On a drone's undercarriage a cross tube ties the two front legs together, and this fitting joins it to a leg. The leg, a 35 mm tube, is pushed straight through and bonded. The cross tube is 30 mm outside; its axis meets the leg's axis at 107.7° from the leg's downward direction, and its end stops 28 mm from that axis. In a hard landing the legs spread and pull the cross tube out with up to 2.3 kN. One design should serve left and right. It gets rain, mud and sun; 120 a year.

Two bores at 107.7° are awkward to machine and 120 a year is thin for a mould, so the tee is sintered in PA12, where the angle costs nothing.

The leg's sleeve is 80 mm long with a 35.4 mm bore. The branch reaches 70 mm from the leg's axis with a 30.4 mm bore; the 0.4 mm of play leaves room for adhesive. Its floor is 25 mm from the axis, so the cross tube goes in 42 mm without bottoming.

The bond covers π × 30 × 42 = 3960 mm², and 2.3 kN shears it with 0.58 MPa. The branch's wall is 3.3 mm, a ring of 349 mm², and sees 6.6 MPa, low for this nylon. Both bores lie in one plane of symmetry, so the same tee turned round fits the other leg. The mouths are chamfered outside.

CAD program (build123d, mm):

```python
"""Front brace tee. The two axes meet at the origin; z runs down the leg, and the branch leaves toward +x."""

from math import cos, degrees, radians, sin, tan
from build123d import *

X = Vector(1, 0, 0)
Z = Vector(0, 0, 1)
CUT = Mode.SUBTRACT
MOTOR_XY = 824  # 2330 over the diagonal
DIHEDRAL = 4
FRONT_AZIMUTH, REAR_AZIMUTH = -50.5, 45  # right-hand arms
FRONT_REACH, REAR_REACH = 958, 856  # middle of the root socket to the motors' axis
FRAME_Z, FRAME_H, DECK_T = 665, 80, 3
FLOOR_Z = FRAME_Z - FRAME_H / 2
BELLY_Z = FLOOR_Z - DECK_T
SKID_Z = 25
SKID_X = 438
SKID_TOE = 6
LEG_D = 35
LEG_LEAN = 22.5
LEG_AZIMUTHS = (-37.5, 10)
FLANGE_T = 6
BRACE_D = 30
TEE_WALL, TEE_RUN, TEE_BRANCH, TEE_PLAY = 3.5, 80, 70, 0.4


def polar(r, degrees, z=0):
    return Vector(r * cos(radians(degrees)), r * sin(radians(degrees)), z)


def facing(at, way):
    """A place at a point, with its z along a direction."""
    return Plane(origin=at, z_dir=way).location


def outline(points):
    """A face through corners (x, y), or (x, y, radius) where they are rounded."""
    ends = []
    for k, p in enumerate(points):
        here, back, on = (Vector(q[0], q[1]) for q in (p, points[k - 1], points[(k + 1) % len(points)]))
        if len(p) < 3 or not p[2]:
            ends.append((here,))
            continue
        u, v = (back - here).normalized(), (on - here).normalized()
        half = radians(u.get_angle(v)) / 2
        ends.append((here + u * p[2] / tan(half), here + (u + v).normalized() * (p[2] / sin(half) - p[2]), here + v * p[2] / tan(half)))
    edges = []
    for this, following in zip(ends, ends[1:] + ends[:1]):
        if len(this) == 3:
            edges.append(Edge.make_three_point_arc(*this))
        if (this[-1] - following[0]).length > 1e-5:
            edges.append(Edge.make_line(this[-1], following[0]))
    return Face(Wire(edges))


def rods(d, spots, way, length, mode=Mode.ADD):
    """Cylinders that start at the spots and run one way."""
    with Locations(*[facing(p, way) for p in spots]):
        Cylinder(d / 2, length, align=(Align.CENTER, Align.CENTER, Align.MIN), mode=mode)


def holes(d, spots, way, depth):
    rods(d, spots, way, depth, CUT)


def turned(profile, mode=Mode.ADD, at=Location()):
    """A profile (r, z) revolved about z."""
    revolve(at * Plane.XZ.location * outline(profile), Axis.Z.located(at), mode=mode)


def arm_frame(side, front):
    """At the middle of the motor mount, x outward along the tube; side is 1 on the right."""
    azimuth, reach = (FRONT_AZIMUTH, FRONT_REACH) if front else (REAR_AZIMUTH, REAR_REACH)
    centre = Pos(side * MOTOR_XY, -MOTOR_XY if front else MOTOR_XY, FRAME_Z + reach * sin(radians(DIHEDRAL)))
    return centre * Rot(0, 0, azimuth if side > 0 else 180 - azimuth) * Rot(0, -DIHEDRAL, 0)


def root_frame(side, front):
    return arm_frame(side, front) * Pos(-(FRONT_REACH if front else REAR_REACH), 0, 0) * Rot(0, DIHEDRAL, 0)


def on_root(front, x, y, *radius, side=1):
    p = (root_frame(side, front) * Pos(x, y, 0)).position
    return (p.X, p.Y, *radius)


LEG_SPAN = (BELLY_Z - FLANGE_T - SKID_Z) / cos(radians(LEG_LEAN))
SKID_WAY = polar(1, 90 - SKID_TOE)


def leg_line(front):
    """The top of a right leg, and the way down it to the skid."""
    way = polar(sin(radians(LEG_LEAN)), LEG_AZIMUTHS[not front], -cos(radians(LEG_LEAN)))
    top, across = Vector(*on_root(front, 0, 0), BELLY_Z - FLANGE_T), SKID_WAY.cross(Z)
    return top + across * (Vector(SKID_X, 0) - top - way * LEG_SPAN).dot(across), way


run_d = LEG_D
branch_d = BRACE_D
angle = leg_line(True)[1].get_angle(-X)

way = Vector(sin(radians(angle)), 0, cos(radians(angle)))
with BuildPart() as fitting:
    r, h = run_d / 2 + TEE_WALL, TEE_RUN / 2
    turned([(0, -h), (r - 1.5, -h), (r, 4 - h), (r, h - 4), (r - 1.5, h), (0, h)])
    r = branch_d / 2 + TEE_WALL
    turned([(0, 0), (r, 0), (r, TEE_BRANCH - 4), (r - 1.5, TEE_BRANCH), (0, TEE_BRANCH)], at=Rot(0, angle, 0) * Rot(0, 0, 90))
    holes(run_d + TEE_PLAY, [-Z * h], Z, TEE_RUN)
    holes(branch_d + TEE_PLAY, [way * (run_d / 2 + 7.5)], way, TEE_BRANCH)

result = fitting.part
```
